At the left end of an air conditioner's coil, ten bare tube bends sweat, and their drips must reach a tray below without wetting the bearing behind. Measure from the wall, the unit's underside, and outward from the coil's end plate. The rear row of 7 mm tubes passes through points 133 mm from the wall and 86 up, 132 and 128, 124 and 147, and 36 and 238. A second row lies in front, its tubes 21 mm from the nearest ones behind and its lowest 152 from the wall and 76 up. The bends reach 16 mm out. The tray's rim is 80 up; it spans 113 to 160 from the wall and 21 out. A screw pillar ends 73 from the wall, 193 up and 28 out. The bearing's mount fills the space up to 88 from the wall, at heights of 88 to 152. The case's side is 44 out. 200,000 a year.

Drips from the upper bends need a floor that follows the coil's slope and an outer wall that keeps them on it. The lowest front bends hang over the tray and need neither.

The floor is 2 mm thick and runs behind the rear tubes, 1.5 mm clear of them at the end plate. It falls back by 0.2 mm for each millimetre outward. Water therefore leaves the joint with the plate, which is bedded in sealant, and runs down along the outer wall.

That wall stands about 18 mm out, just past the bends, and rises to 220. The floor ends 3 mm above the tray's rim and well inside it, so the water drops in.

An ear 2.5 mm thick takes the pillar's screw through a 3.9 mm hole. There is no load but water, so HIPS is enough. It is injection moulded, with draft on both faces of the outer wall, which is about 1.5 mm thick at its front edge.

CAD program (CadQuery, mm):

```python
"""Left gutter. Bedded on the end plate at x = 0, under the sweating bends; its floor falls toward a tall guard, along which the drips run into the pan."""

from math import cos, radians, sin
import cadquery as cq

HEIGHT = 255
FRONT = -185
SEAM = -73
WALL = 2.5
DRAFT = 0.6
CLEAR = 3.9
TUBE_PITCH = 21
FIRST_TUBE, SLABS, SLAB_TUBES, ROW_SHIFT = (-152, 76), (88, 67, 46), (3, 1, 6), -32
FIN_END = 7
END_T = 1
GUTTER_W, GUTTER_T, GUTTER_OFF, GUTTER_FALL, GUTTER_Z, GUARD = {-1: 21, 1: 35}, 2, 5, 0.2, 193, (-147, 221)
TAB_OUT = {side: END_T + w + 7 for side, w in GUTTER_W.items()}
PAN_TOP = 80


def toward(start, length, angle):
    return (start[0] + length * cos(radians(angle)), start[1] + length * sin(radians(angle)))


LINE = [FIRST_TUBE]
for angle, count in zip(SLABS, SLAB_TUBES):
    LINE += [toward(LINE[-1], (k + 1) * TUBE_PITCH, angle) for k in range(count)]
INNER_ROW = [toward(p, TUBE_PITCH, ROW_SHIFT) for p in LINE[1:]]


def beside(row, inward):
    """A line that runs along the inner row of tubes, and past both its ends."""
    (low, middle, high), knee = SLABS, SLAB_TUBES[0] - 1
    corners = [(0, low, -1), (knee, (low + middle) / 2, 0), (knee + 1, (middle + high) / 2, 0), (-1, high, 1)]
    return [toward(toward(row[k], inward, a - 90), end * FIN_END, a) for k, a, end in corners]


def ahead_of(line, side):
    """All that lies in front of a line on the end plate, and falls back as it leaves the plate."""
    outline = [(0, *p) for p in (*line, (FRONT - 50, line[-1][1]), (FRONT - 50, line[0][1]))]
    face = cq.Face.makeFromWires(cq.Wire.makePolygon(outline, close=True))
    return cq.Workplane(obj=cq.Solid.extrudeLinear(face, cq.Vector(side * 90, 90 * GUTTER_FALL, 0)))


side = -1

w, (front, top) = GUTTER_W[side], GUARD

# the outside narrows toward the front
outside = (
    cq.Workplane("XZ", origin=(0, -10, 0))
    .center(0, (PAN_TOP + 2 + HEIGHT) / 2)
    .rect(2 * w, HEIGHT - PAN_TOP - 2)
    .extrude(-10 - front, taper=DRAFT)
)
gutter = ahead_of(beside(INNER_ROW, GUTTER_OFF + GUTTER_T), side).intersect(outside)

# the wet space narrows toward the back
wet = ahead_of(beside(INNER_ROW, GUTTER_OFF), side)
for half, low in ((w - 2.9, 0), (2 * w, top - 1)):
    space = (
        cq.Workplane("ZX", origin=(0, front, 0))
        .center((low + 2 * HEIGHT) / 2, 0)
        .rect(2 * HEIGHT - low, 2 * half)
        .extrude(-front, taper=DRAFT)
    )
    gutter = gutter.cut(wet.intersect(space))

# ear
outline = (
    cq.Sketch()
    .rect(14, 11)
    .vertices()
    .fillet(1)
    .reset()
    .push([(side * (TAB_OUT[side] - END_T - w - 5), 0)])
    .circle(CLEAR / 2, mode="s")
)
ear = cq.Workplane("XZ", origin=(side * (w + 5), SEAM, GUTTER_Z)).placeSketch(outline).extrude(WALL)

result = gutter.union(ear)
```
